- Job: link a robot's wrist drive to its last drive, which turns the tool, and hold a 3D camera.
- Datum: wrist axis X crossing tool axis Z.
- Wrist drive's output: face at X 48, 34 mm recess, eight M5 threads on 52 mm, a hole for a 4 mm pin, 15 mm line bore. A lip seal runs on this piece's face there, at 86 to 93 mm diameter.
- Tool drive: 78 mm flange at Z 55, eight M3 screws on 70 mm, 3 mm dowel; its 62 mm body reaches 60 mm back. An 88 mm light band surrounds the flange; the lead of the light ring in it enters beside the body, 22.5° from +X toward −Y.
- Camera bracket: bears at X 39, centred on Y −21, Z −36.5; two M3 screws 9 mm apart, two 3 mm dowels 22 mm apart, along Y. It brings 3 W of heat.
- A plastic cover closes the back along a plane through Z −10 that falls 40° toward +X. Four M3 screws hold its tongues at Y ±44, 30 mm either way along the slope and 6 mm inside.
- Load: 96 N m peak about X; 12 kg at Z 120.
- Coolant spray; 300 a year.

Two drives at right angles and a warm camera call for one stiff, conducting piece. It is sand cast in A356 with a 4.5 mm wall, then milled at its seats.

The web on the wrist's output keeps 9 mm under the M5 heads. With 7 kN a screw and a friction of 0.15, the joint holds 8×7×0.15×0.026 = 0.22 kN m, over twice the 96 N m peak.

The camera's pad is milled into the same web, so heat goes straight into the casting. Its threads are 6 mm deep and blind, because the wrist's lip seal runs on the other face.

The ring for the tool drive is 9 mm thick, three diameters of its M3 screws. A 90 mm recess round it leaves 1 mm beside the light band.

The sloping rim is milled flat for the cover's seal. Four lugs behind it have milled inner faces for the tongues, and countersunk holes from outside take the screws. The flank curves away there, and in countersinks at the skin's height the heads' edges would stand up to 1.2 mm proud, so all four lie 1.3 mm deeper.

The model, in CadQuery:

```python
"""Head."""

import math
import cadquery as cq


class Bolts:
    def __init__(self, count, circle, m):
        self.count, self.circle, self.m = count, circle, m


class D20:
    seat, recess, dowel, web, tube = 20, 34, 4, 9, (15, 18)
    out = Bolts(8, 52, 5)


class D17:
    pilot, dowel = 62, 3
    mount = Bolts(8, 70, 3)


METRIC = {3: dict(pitch=0.5, drill=2.5, clear=3.4), 5: dict(pitch=0.8, drill=4.2, clear=5.5)}
LEAD_IN, COUNTERSINK = 0.5, 6.9
SLIP = 0.04
SPIGOT = 3
LEAD_SLOT = 6
BANDS = {7: (88, 15)}  # light bands: diameter, width
LEAN = math.tan(math.radians(1.5))
STOCK = 2
HEAD_ROWS = ((-120, -48, 2, 34, 47, 2.8, 2.8), (-100, -50, -2, 36, 49, 3, 2.7), (-72, -52, -6, 43, 51, 2.9, 2.7), (-36, -53, -2, 59, 54, 2.7, 3.4), (0, -53, 0, 65, 56, 2.4, 4), (30, -52, 0, 62, 54, 2.2, 3.2), (55, -49.5, 0, 54, 50.5, 2, 2.2),
             (80, -48, 0, 50, 48.5, 2, 2))
HEAD_CROWN = 40
HEAD_WALL = 4.5
WRIST_SEAT = 68
HEAD_SIDE, HEAD_SEAT = WRIST_SEAT - D20.seat, 55
HEAD_BROW, HEAD_SPLIT, HEAD_SLANT = 9, -10, 40  # slant of the front edge; where the seam crosses the axis, and its slant
HEAD_SCREWS, HEAD_LUG, LUG_DEPTH, LUG_CUTTER = ((-30, 51.6), (30, 52.7)), 44, 12, 6  # along the seam, and half the width over their heads, which lie 1.3 under the skin; milled inner face of the lugs
CAMERA_SCREW = 3
CAMERA_DOWEL = (3, 8)
ANGLE_WIDTH = 28
ANGLE_SIDE = -35
CAMERA_PAD, PAD_CUTTER, PAD_ROW, PAD_SCREWS, PAD_DOWELS = HEAD_SIDE - D20.web, 12, -36.5, 9, 22  # milled inside the head's web: its X; the Z of its holes


def section(z, x0, xc, x1, half, n0, n1):
    """The outline at height z: x0 to x1 long, widest at xc, full to the powers n0 and n1, leaning in from the parting by the draft."""
    edges, fine = [], []
    for k in range(401):
        c, s = math.cos(k * math.pi / 400), math.sin(k * math.pi / 400)
        reach, n = (x1 - xc, n1) if c > 0 else (x0 - xc, n0)
        rise = s ** (2 / n) if 0 < k < 400 else 0
        fine.append(cq.Vector(xc + (reach - math.copysign(LEAN * half * rise, reach)) * abs(c) ** (2 / n), half * rise, z))
    run = [0]
    for a, b in zip(fine, fine[1:]):
        run.append(run[-1] + (b - a).Length)
    points = [fine[0]]
    for k in range(1, 14):
        s = run[-1] * k / 14
        i = sum(r <= s for r in run) - 1
        points.append(fine[i] + (fine[i + 1] - fine[i]) * ((s - run[i]) / (run[i + 1] - run[i])))
    points.append(fine[-1])
    for side in (1, -1):
        ways = [cq.Vector(-LEAN, side * way, 0).normalized() * (run[-1] / 14) for way in (1, -1)]
        edges.append(cq.Edge.makeSpline([cq.Vector(p.x, side * p.y, z) for p in points], ways, parameters=list(range(15)), scale=False))
    return cq.Wire.assembleEdges(edges)


def crown(row, depth):
    """Rows that close a body beyond this row, over depth, as a barrel about the bend axis."""
    z, x0, xc, x1, half, n0, n1 = row
    rows = []
    for angle in (15, 30, 45, 58, 69, 78, 84):
        s = math.sin(math.radians(angle))
        rows.append((z + depth * s, xc + (x0 - xc) * (1 - s ** n0) ** (1 / n0), xc, xc + (x1 - xc) * (1 - s ** n1) ** (1 / n1), half * math.cos(math.radians(angle)), n0, n1))
    return rows


def even(rows, count):
    """Rows at even steps, on curves that pass through the given ones without overshoot."""
    steps = [math.hypot(b[0] - a[0], b[4] - a[4], (b[3] - a[3]) / 2) for a, b in zip(rows, rows[1:])]
    rates = [[(v - u) / h for u, v in zip(a, b)] for a, b, h in zip(rows, rows[1:], steps)]
    slopes = [rates[0], *([2 * p * q / (p + q) if p * q > 0 else 0 for p, q in zip(a, b)] for a, b in zip(rates, rates[1:])), rates[-1]]
    out = []
    for i in range(count):
        s, k = i * sum(steps) / (count - 1), 0
        while k < len(steps) - 1 and s > steps[k]:
            s, k = s - steps[k], k + 1
        t, h = s / steps[k], steps[k]
        out.append([(1 + 2 * t) * (1 - t) ** 2 * a + t * (1 - t) ** 2 * h * p + t * t * (3 - 2 * t) * b + t * t * (t - 1) * h * q for a, b, p, q in zip(rows[k], rows[k + 1], slopes[k], slopes[k + 1])])
    return out


def body(rows, start, wall=0):
    """A smooth solid through rows, or with wall the room in it. start: the depth of the crown that closes that end."""
    inset = []
    for k, r in enumerate(rows):
        a, b = rows[max(k - 1, 0)], rows[min(k + 1, len(rows) - 1)]
        step = [wall * math.hypot(1, (b[i] - a[i]) / (b[0] - a[0])) for i in (1, 3, 4)]
        inset.append((r[0], r[1] + step[0], r[2], r[3] - step[1], r[4] - step[2], r[5], r[6]))
    rows = crown(inset[0], wall - start)[::-1] + inset
    return cq.Workplane(obj=cq.Solid.makeLoft([section(*r) for r in even(rows, 22)]))


def over(plane, gap=0):
    """All that lies beyond a plane."""
    return cq.Workplane(plane).workplane(offset=gap).rect(600, 600).extrude(300)


def rod(d, z0, z1):
    """A cylinder along Z."""
    return cq.Workplane(cq.Plane((0, 0, z0), (1, 1, 0), (0, 0, 1))).circle(d / 2).extrude(z1 - z0)


def polar(r, angle):
    return r * math.cos(math.radians(angle)), r * math.sin(math.radians(angle))


def circle_of(bolts, first=0):
    return [polar(bolts.circle / 2, first + 360 * k / bolts.count) for k in range(bolts.count)]


def turned(plane, outline, points=((0, 0),)):
    """Round cutters with the half section (r, z), standing on a plane at the points."""
    tool = cq.Workplane("XZ").polyline(outline).close().revolve(360, (0, 0), (0, 1)).val()
    return cq.Compound.makeCompound([tool.moved(cq.Location(plane) * cq.Location((x, y, 0), (0, 0, 1), 37)) for x, y in points])


def drilled(plane, points, side):
    """Holes with the given side (r, z), that end in a drill's tip."""
    r, z = side[-1]
    return turned(plane, [(0, side[0][1]), *side, (0, z - r * math.tan(math.radians(20)))], points)


def tapped(plane, points, m, depth):
    drill, end = METRIC[m]["drill"], depth + 2 * METRIC[m]["pitch"]
    return drilled(plane, points, [(m / 2, 0), (m / 2, -depth), (drill / 2, -depth), (drill / 2, -end)])


def cleared(plane, points, m, depth):
    d = METRIC[m]["clear"]
    return drilled(plane, points, [(d / 2, 0), (d / 2, -depth - 0.5)])


def countersunk(plane, depth):
    """For one M3 screw to ISO 10642, sunk under a skin that rises to one side."""
    d, above = METRIC[3]["clear"], 4
    return drilled(plane, [(0, 0)], [(COUNTERSINK / 2 + above, above), (d / 2, (d - COUNTERSINK) / 2), (d / 2, -depth - 0.5)])


def reamed(plane, points, d, depth):
    return drilled(plane, points, [(d / 2, 0), (d / 2, -depth), (d / 2 - 0.1, -depth), (d / 2 - 0.1, -depth - 1)])


def bore(plane, d, depth, above=1):
    """A seat sunk from a plane, with its lead-in."""
    return turned(plane, [(0, above), (d / 2 + LEAD_IN, above), (d / 2 + LEAD_IN, 0), (d / 2, -LEAD_IN), (d / 2, -depth), (0, -depth)])


def seat_depth(d):
    """Thickness of the ring in a link that a drive is screwed to."""
    return 3 * d.mount.m


def lead_slot(d, plane):
    """The slot for the light ring's lead, open to the bore for a drive's pilot."""
    angle = 180 - 180 / d.mount.count
    r0, r1 = d.pilot / 2 - LEAD_SLOT / 2, d.mount.circle / 2 - 1
    return (
        cq.Workplane(plane)
        .workplane(offset=1)
        .pushPoints([polar((r0 + r1) / 2, angle)])
        .slot2D(r1 - r0 + LEAD_SLOT, LEAD_SLOT, angle)
        .extrude(-(seat_depth(d) + 2))
    )


def flange_dowel(d):
    """Clocks a drive in its link, so that the encoders' zero goes with the drive."""
    return polar(d.mount.circle / 2, 180 / d.mount.count)


def seat_holes(d, plane):
    return [tapped(plane, circle_of(d.mount), d.mount.m, 2.3 * d.mount.m), reamed(plane, [flange_dowel(d)], d.dowel, d.dowel + 2)]


def pin_depth(d):
    """How deep the diamond pin that clocks a link on a drive's output is pressed into that link. It stands one diameter proud."""
    return d.dowel + 2


def output_holes(d, plane, thick, sink_d):
    """For the web that is screwed to a drive's output: plane is the output face, and the web lies over it."""
    back, bolts = cq.Plane(plane.origin, plane.xDir * -1, plane.zDir * -1), circle_of(d.out, 180 / d.out.count)
    spot = [(0, thick + 1), (sink_d / 2, thick + 1), (sink_d / 2, d.web), (0, d.web)]
    return [cleared(back, bolts, d.out.m, d.web), turned(plane, spot, bolts), reamed(back, [(-d.out.circle / 2, 0)], d.dowel, pin_depth(d))]


def cable_hole(d):
    return d.tube[0] + 2


def beyond_output(d, plane, depth):
    """What is milled off a web that sits on a drive's output: all but its pilot, and the cable hole. plane: the output face."""
    pilot = d.recess / 2 - SLIP / 2
    return turned(plane, [(0, depth), (cable_hole(d) / 2, depth), (cable_hole(d) / 2, -SPIGOT), (pilot - 0.4, -SPIGOT), (pilot, 0.4 - SPIGOT), (pilot, 0), (250, 0), (250, -60), (0, -60)])


SLANT, BROW = math.radians(HEAD_SLANT), math.radians(HEAD_BROW)
HEAD_RIM = cq.Plane((0, 0, HEAD_SPLIT), (math.cos(SLANT), 0, -math.sin(SLANT)), (-math.sin(SLANT), 0, -math.cos(SLANT)))
HEAD_FRONT = cq.Plane((0, 0, HEAD_SEAT + 8.5), (math.cos(BROW), 0, math.sin(BROW)), (-math.sin(BROW), 0, math.cos(BROW)))
HEAD_SEAT_PLANE = cq.Plane((0, 0, HEAD_SEAT), (-1, 0, 0), (0, 0, 1))
HEAD_SIDE_PLANE = cq.Plane((HEAD_SIDE, 0, 0), (0, 0, 1), (-1, 0, 0))


def head_lugs(y0, y1, z0, z1):
    """Blocks at the cover's four screws; Z counts from the seam toward the cover."""
    middles = [(u, side * (y0 + y1) / 2) for u, _ in HEAD_SCREWS for side in (1, -1)]
    return cq.Workplane(HEAD_RIM).workplane(offset=z0).pushPoints(middles).rect(10, y1 - y0).extrude(z1 - z0)


def lug_cuts():
    return [(u, side * (HEAD_LUG - LUG_CUTTER / 2)) for u, _ in HEAD_SCREWS for side in (1, -1)]


def head_countersinks():
    return [
        countersunk(cq.Plane(HEAD_RIM.toWorldCoords((u, side * half, -6)), HEAD_RIM.xDir, HEAD_RIM.yDir * side), half - HEAD_LUG + 1)
        for u, half in HEAD_SCREWS
        for side in (1, -1)
    ]


def head_room():
    floor = HEAD_SEAT - seat_depth(D17)
    return (
        body(HEAD_ROWS, HEAD_CROWN, HEAD_WALL)
        .cut(over("YZ", HEAD_SIDE - D20.web - STOCK), clean=False)
        .cut(over("XY", floor), clean=False)
        .cut(head_lugs(HEAD_LUG - STOCK, 70, -LUG_DEPTH, 2 * STOCK), clean=False)
        .union(rod(D17.pilot - 2 * STOCK, floor - 1, HEAD_SEAT + 5), clean=False)
        .union(rod(BANDS[7][0] + 2 - 2 * STOCK, HEAD_SEAT + STOCK, HEAD_SEAT + 30), clean=False)
    )


ANGLE_MIDDLE = ANGLE_SIDE + ANGLE_WIDTH / 2
PAD_PLANE = cq.Plane((CAMERA_PAD, ANGLE_MIDDLE, PAD_ROW), (0, 1, 0), (-1, 0, 0))


def both_sides(apart):
    return [(side * apart / 2, 0) for side in (1, -1)]


def pad_holes():
    """Blind, for the wrist's lip seal runs on the web's other face."""
    return [tapped(PAD_PLANE, both_sides(PAD_SCREWS), CAMERA_SCREW, 6), reamed(PAD_PLANE, both_sides(PAD_DOWELS), CAMERA_DOWEL[0], CAMERA_DOWEL[1] / 2)]


def head_holes():
    return [*seat_holes(D17, HEAD_SEAT_PLANE), *output_holes(D20, HEAD_SIDE_PLANE, D20.web + STOCK, 10)]


lug_slots = cq.Workplane(HEAD_RIM).pushPoints(lug_cuts()).slot2D(10 + LUG_CUTTER, LUG_CUTTER).extrude(-LUG_DEPTH - 1)
pad = cq.Workplane(PAD_PLANE).pushPoints([(0, 1)]).slot2D(ANGLE_WIDTH + PAD_CUTTER, PAD_CUTTER).extrude(STOCK + 1)

head = (
    body(HEAD_ROWS, HEAD_CROWN)
    .cut(over(HEAD_RIM), clean=False)
    .cut(over(HEAD_FRONT), clean=False)
    .cut(head_room(), clean=False)
    .cut(beyond_output(D20, HEAD_SIDE_PLANE, D20.web + 2 * STOCK), clean=False)
    .cut(bore(HEAD_SEAT_PLANE, D17.pilot, seat_depth(D17) + 1), clean=False)
    .cut(lead_slot(D17, HEAD_SEAT_PLANE), clean=False)
    .cut(rod(BANDS[7][0] + 2, HEAD_SEAT, HEAD_SEAT + 30), clean=False)
    .cut(lug_slots, clean=False)
    .cut(pad, clean=False)
)
for holes in (*head_holes(), *pad_holes(), *head_countersinks()):
    head = head.cut(holes, clean=False)

result = head
```
